A varistor disc, 34 mm square and 7 mm thick, needs a contact soldered over its silvered front face that carries 40 kA surges (8/20 µs) through at least 5 mm² and takes a worn disc's heat to a solder joint melting at 138 °C. That joint lies beyond a 1.2 mm plastic web in front of the contact; seen from the front, the web's hole is centred 8 mm left of and 5.3 mm below the disc's centre, and narrows from 8.3 mm at the back to 6.9 mm at the front, where a shutter later sweeps past only 0.1 mm off the web. The disc's back carries the opposite potential, resin is poured round the rim, a silicone ring seals the hole, and 300,000 contacts are needed a year.

Heat may start anywhere on the disc and has to reach one small joint, so the contact is a copper plate over most of the face, stamped from 0.5 mm sheet and tinned for soldering. It is 31 mm square. That keeps it 1.5 mm back from the disc's edge, which lengthens the path round the rim to a like plate behind from 7 to 10 mm.

The pad is embossed from the same sheet, so no second piece or joint stands in the way of current and heat. It rises 1.2 mm, level with the web's front: 0.1 mm higher and the shutter would catch on it. Its top is 5.5 mm across, and its 45° flank fits the narrowing hole. The flank thins to about 0.35 mm, which still leaves π × 5.5 × 0.35 = 6 mm² round the pad.

A 2 mm hole in the middle lets flux escape from under the plate.

The part in FreeCAD (millimetres):

```python
"""Front electrode. Its raised pad reaches through the carrier's web."""

import FreeCAD as App
import Part
from FreeCAD import Vector

MOV_Z = 39.3
PLATE, PLATE_T, PLATE_R, VENT_D = 31, 0.5, 2, 2
WEB_T = 1.2
PAD = (-8, 34)
PAD_D = 5.5

X = Vector(1, 0, 0)

plate = Part.makeBox(PLATE_T, PLATE, PLATE, Vector(0, -PLATE / 2, -PLATE / 2))
corners = [e for e in plate.Edges if abs(e.CenterOfMass.x - PLATE_T / 2) < 1e-6]
plate = plate.makeFillet(PLATE_R, corners)
vent = Part.makeCylinder(VENT_D / 2, PLATE_T + 2, Vector(-1, 0, 0), X)
plate = plate.cut(vent)  # lets the flux out

pad, recess = [
    Part.makeCone(PAD_D / 2 + WEB_T, PAD_D / 2, WEB_T, Vector(x, PAD[0], PAD[1] - MOV_Z), X)
    for x in (PLATE_T, 0)
]

result = plate.fuse(pad).cut(recess).removeSplitter()
Part.show(result)
```
